Four power transistors in a power supply share one heat sink, which is tied to circuit ground, and their live metal tabs must pass heat to it but no current. Heights are from the circuit board, lengths from the sink's middle.

- Each tab is 10 mm wide and spans heights 3.5 to 19.3 mm. The four sit at ±6.5 and ±19.5 mm.
- Each loses up to 4 W.
- An M3 screw at height 16.5 mm clamps each tab through a 3.7 mm hole, with an insulating bush inside the tab.
- The sink's flat face is 56 mm long. A fin juts out over the transistors at height 24 mm.
- Insulation: the tabs peak at up to 140 V. The sink's surface is as extruded, not machined.
- Two sinks per unit, so 40,000 a year.

An extruded face is not quite flat, so the insulator has to yield: filled silicone sheet, 0.3 mm thick. Mica would insulate as well but needs grease on both sides.

One pad serves all four transistors. It is a single piece to place, and it leaves no seams between tabs where a spark could reach the sink. It is 54 mm long and covers heights 2.5 to 22 mm. That puts its edge 2.5 mm beyond the outer tabs, 2.7 mm above them and 1 mm below. The leads run down 2.45 mm in front of the pad and do not limit its lower edge. It stays clear of the fin and inside the sink's ends.

The screw holes are 3.2 mm, smaller than the 3.7 mm holes in the tabs, so the pad also covers the rim of each hole. The outline is plain and a die cuts it from sheet. The insulation is to be tested on each finished unit.

CAD program (CadQuery, mm):

```python
"""Thermal pad, drawn lying flat: x is the height from the board, y runs along the sink from its middle."""

import cadquery as cq

MOUNT_HOLE = 3.2
PAD_T, PAD_L, PAD_Z = 0.3, 54, (2.5, 22)
FET_YS = [(i - 1.5) * 13 for i in range(4)]
FET_HOLE_Z = 16.5

pad = (
    cq.Workplane("XY")
    .moveTo((PAD_Z[0] + PAD_Z[1]) / 2, 0)
    .rect(PAD_Z[1] - PAD_Z[0], PAD_L)
    .pushPoints([(FET_HOLE_Z, y) for y in FET_YS])
    .circle(MOUNT_HOLE / 2)
    .extrude(PAD_T)
)

result = pad
```
